A robot's deck rises and falls by 50 mm, and four upright guides keep it from shifting sideways. They carry no weight. We need 800 a year.

Measure down from the underside of the deck's rail. An M6 screw comes through the rail from above and reaches 10 mm into the guide. With the deck down, a fixed plastic bush lies between 61.5 and 76.5 mm; its bore is 16.5 mm. With the deck up, it lies between 111.5 and 126.5 mm. Below, there is room to 180 mm with the deck down.

Braking with a full load pushes the deck with up to 200 N, and play may leave all of it to one guide. The deck is lowered on with all four guides fitted, and they must find their bushes. The bushes run dry.

The lever is longest with the deck up: 119 mm from rail to bush. If one post takes the whole 200 N, that is 24 N m at its top. A 16 mm shaft bears it with about 70 N/mm² at the weakest section, where flats and thread meet.

I use hardened shaft steel, because a dry plastic bush wants a hard, smooth partner. The skin is ground to 15.95 mm, which leaves 0.55 mm of play, so four posts can enter together and don't bind if one leans.

The length is 155 mm. With the deck up, 28 mm still stands below the bush; with it down, the end stays well inside the 180 mm. A 1 mm chamfer at the foot leads it in.

The top has an M6 thread 12 mm deep. Two flats, 13 mm across, let a spanner hold the post while its screw is tightened.

The part in build123d (millimetres):

```python
"""Post."""

from build123d import *

run = 0.05
post_d, post_l, post_flats, post_flat_l = 16, 155, 13, 10
PITCH = {2.5: 0.45, 3: 0.5, 4: 0.7, 5: 0.8, 6: 1, 10: 1.5}
TOP = (Align.CENTER, Align.CENTER, Align.MAX)


def pair(dx, dy, x=0, y=0):
    return [(x + i * dx / 2, y + i * dy / 2) for i in (-1, 1)]


def outline(plane, points, r=0):
    """A closed polygon; a third number in a point is the radius of that corner."""
    with BuildSketch(plane) as sketch:
        with BuildLine():
            Polyline(*[p[:2] for p in points], close=True)
        make_face()
        for p in points:
            if radius := p[2] if len(p) > 2 else r:
                fillet(sketch.vertices().sort_by_distance((*p[:2], 0))[0], radius)
    return sketch.sketch


def half_section(*points):
    """The section (radius, z) of a turned piece."""
    return outline(Plane.XZ, points)


def holes(plane, points, d, depth):
    """Holes that go into the piece from plane, against its z."""
    with Locations(plane), Locations(*points):
        Cylinder(d / 2, depth, align=TOP, mode=Mode.SUBTRACT)


def blind_threads(plane, points, d, depth):
    holes(plane, points, d, depth)
    holes(plane, points, d - PITCH[d], depth + 3 * PITCH[d])


end_thread_l = 12

r = (post_d - run) / 2
with BuildPart() as post:
    revolve(half_section((0, 0), (r - 0.5, 0), (r, -0.5), (r, 1 - post_l), (r - 1, -post_l), (0, -post_l)), Axis.Z)
    blind_threads(Plane.XY, [(0, 0)], 6, end_thread_l)
    with Locations(*pair(post_flats + 6, 0)):  # for a spanner
        Box(6, post_d, post_flat_l, align=TOP, mode=Mode.SUBTRACT)

result = post.part
```
